The cooler is the cold end of a desk hot-air engine, and holds its flame-heated glass tube. The datum is where the tube's axis meets the air port's, at right angles. A flat 10 mm from it seals against a frame that has a 3 mm port and ends 5.9 mm in front of the datum; two M3 screws, 5.5 mm above and below the port, stand 4 mm out of the frame. The tube is 14.9 to 15.05 mm outside, 13 mm bore, and comes off by hand. In it runs an 11.5 mm displacer, from 5.5 mm to 44.5 mm in front of the datum at its extremes, which must never touch the glass. Its rod passes back through a guide with a 6.96 mm tail, which enters from a face 6 mm behind the datum and goes 4 mm deep. About 5 W arrives; together with the frame the part should stay near 70 °C, holding 0.25 bar. A lamp limits it to 24 mm in front of the datum. Yearly number: 10,000.

Aluminium 6061 spreads the heat well and turns quickly from bar. Two fins, 25 mm across and 2 mm thick, add surface, and the flat passes heat to the frame. The 70 °C is to be tested.

The tube's socket is 13 mm deep and, behind a wider 2 mm mouth, 15.1 mm across, with two O-rings 6 mm apart that grip and seal by a fifth of squeeze. A 15 mm tube can tilt only about half a degree, or 0.3 mm at the displacer's nose, in a gap of 0.75 mm. The thinnest tube can move 0.6 mm, which leaves 0.15 mm for the displacer's own play.

The socket's floor lies 3.7 mm in front of the datum, 1.8 mm short of the displacer. A 7 mm bore runs on from it, seats the guide and leaves the air a ring around the rod.

The flat, port, seal recess and tapped holes are milled. The threads are 6.5 mm deep, and their drill points stop over 1 mm from the bore, so they don't leak.

The model, in OpenSCAD:

```openscad
// Cooler. The origin is the datum; +Z points to the front, +X to the frame, and Y is upright.

$fn = 96;
eps = 0.01;

HEAD_D = 25;
HEAD_L = 12;
HEAD_CHAMFER = 2;
HEAD_FLAT = 10;
SCREW_D = 3;
SCREW_LEAD = 0.5;
SCREW_PITCH = 11;
SCREW_THREAD = 6.5;
SCREW_DRILL = 8;
PORT_D = 3;
PORT_SINK_D = 5.9;
PORT_SINK = 0.8;
GLAND_W = 2;
GLAND_DEPTH = 1.2;
FINS = 2;
FIN_T = 2;
FIN_GAP = 1.6;
FIN_EDGE = 0.5;
COLLAR_D = 20;
COLLAR_L = 3.5;
MOUTH_D = 17.5;
MOUTH_L = 2;
SOCKET_D = 15.1;
SOCKET_L = 13;
SOCKET_GLANDS = [4, 10];  // from the mouth; it keeps the tube off the displacer
EDGE = 0.3;
TUBE_D = 15;
GUIDE_SEAT_D = 7;
FIN_STARTS = [for (n = [0 : FINS - 1]) HEAD_L / 2 + FIN_GAP + n * (FIN_T + FIN_GAP)];
COOLER_END = FIN_STARTS[FINS - 1] + FIN_T + COLLAR_L;
SOCKET_RINGS = [for (z = SOCKET_GLANDS) COOLER_END - z];

// A blind hole down from the origin, with the drill's point.
module drill(d, depth) {
    rotate_extrude()
        polygon([
            [0, eps],
            [0, -depth - d / 2 / tan(59)],
            [d / 2, -depth],
            [d / 2, eps]
        ]);
}

// A blind tapped hole down from the origin.
module tapped(d, pitch, thread, depth) {
    drill(d - pitch, depth);
    translate([0, 0, -thread])
        cylinder(h = thread + eps, d = d);
}

// A disc up from the origin, with both rims chamfered.
module disc(d, h, chamfer) {
    rotate_extrude()
        polygon([
            [0, 0],
            [d / 2 - chamfer, 0],
            [d / 2, chamfer],
            [d / 2, h - chamfer],
            [d / 2 - chamfer, h],
            [0, h]
        ]);
}

// Places children on the flat, with their +Z out of it.
module on_flat() {
    translate([HEAD_FLAT, 0, 0])
        rotate([0, 90, 0])
            children();
}

// A chamfered disc with a flat, a port and the recess for its seal.
module head_blank() {
    difference() {
        translate([0, 0, -HEAD_L / 2])
            disc(HEAD_D, HEAD_L, HEAD_CHAMFER);
        translate([HEAD_FLAT, -HEAD_D, -HEAD_L])
            cube([HEAD_D, 2 * HEAD_D, 2 * HEAD_L]);
        on_flat() {
            translate([0, 0, -HEAD_FLAT])
                cylinder(h = HEAD_FLAT + eps, d = PORT_D);
            translate([0, 0, -PORT_SINK])
                cylinder(h = PORT_SINK + eps, d = PORT_SINK_D);
        }
    }
}

module collar() {
    rotate_extrude()
        polygon([
            [0, HEAD_L / 2],
            [COLLAR_D / 2, HEAD_L / 2],
            [COLLAR_D / 2, COOLER_END - EDGE],
            [COLLAR_D / 2 - EDGE, COOLER_END],
            [0, COOLER_END]
        ]);
}

// Socket for the hot tube, whose floor ends the cold chamber, and the seat of the guide
module socket() {
    rotate_extrude()
        polygon([
            [0, -HEAD_L / 2 - eps],
            [GUIDE_SEAT_D / 2 + EDGE + eps, -HEAD_L / 2 - eps],
            [GUIDE_SEAT_D / 2, -HEAD_L / 2 + EDGE],
            [GUIDE_SEAT_D / 2, COOLER_END - SOCKET_L],
            [SOCKET_D / 2, COOLER_END - SOCKET_L],
            [SOCKET_D / 2, COOLER_END - MOUTH_L - EDGE],
            [SOCKET_D / 2 + EDGE, COOLER_END - MOUTH_L],
            [MOUTH_D / 2, COOLER_END - MOUTH_L],
            [MOUTH_D / 2, COOLER_END + eps],
            [0, COOLER_END + eps]
        ]);
    for (z = SOCKET_RINGS)
        translate([0, 0, z])
            cylinder(h = GLAND_W, r = TUBE_D / 2 + GLAND_DEPTH, center = true);
}

module cooler() {
    difference() {
        union() {
            collar();
            for (z = FIN_STARTS)
                translate([0, 0, z])
                    disc(HEAD_D, FIN_T, FIN_EDGE);
            head_blank();
        }
        socket();
        on_flat()
            for (y = [-SCREW_PITCH / 2, SCREW_PITCH / 2])
                translate([0, y, 0])
                    tapped(SCREW_D, SCREW_LEAD, SCREW_THREAD, SCREW_DRILL);
    }
}

cooler();
```
